- Ties the tops of a wafer cassette's two aluminium side plates, and sets how far apart they stand. The spacing must hold within 0.05 at room temperature, and two of these work as a pair.
- Each end sits in a blind socket, 6.2 across and 13 deep. From one socket floor to the other is 113; 87 lies free between the plates.
- An M3 x 10 vented screw comes through a 3.4 hole in each socket floor, reaches 5 past it and is tightened to 0.8 N m.
- Someone may yank the cassette upward by the middle of one: 50 N, with no lasting bend.
- 15 to 150 °C, and frequent washing in deionised water and isopropanol.
- Quantity: 600 a year.

The length does the locating, so each rod is a piece of ground 304 bar faced to 113 ± 0.05, which holds the spacing, with the two of a cassette matched within 0.05, which keeps the plates parallel. It is passivated for the wash.

At 6 mm across, 50 N at mid-span gives 51 MPa (50 x 87 / 4 / 21.2 mm³), about a quarter of the yield. The end face needs the diameter more. The screw pulls with about 1,330 N, which is 110 MPa on the aluminium socket floor. A 5 mm bar with the same chamfer would press with about 280, just past its yield.

Each end is tapped M3 for 8 mm, in a hole 10 deep, so the 5 mm of screw never bottoms. The holes end inside the 13 mm sockets, and the free span stays solid. Chamfers of 0.4 lead the ends into the sockets.

The part in CadQuery (millimetres):

```python
"""Rod."""

import cadquery as cq

SPAN = 103  # between facing groove floors behind the mouth
GROOVE_DEPTH = 8
INNER_X = SPAN / 2 - GROOVE_DEPTH
ROD_D, ROD_CHAMFER = 6, 0.4
SOCKET_DEPTH = 13
ROD_LENGTH = 2 * (INNER_X + SOCKET_DEPTH)
ROD_THREAD, ROD_DRILL = 8, 10
M3 = 3
M3_CORE = 2.5
M3_CLEAR = 3.4

rod = (
    cq.Workplane("XY")
    .circle(ROD_D / 2)
    .extrude(ROD_LENGTH / 2, both=True)
    .edges("%CIRCLE and (>Z or <Z)")
    .chamfer(ROD_CHAMFER)
)
for end in (">Z", "<Z"):
    rod = (
        rod.faces(end)
        .workplane()
        .cskHole(M3, M3_CLEAR, 90, depth=ROD_THREAD)
        .faces(end)
        .workplane()
        .hole(M3_CORE, depth=ROD_DRILL)
    )

result = rod
```
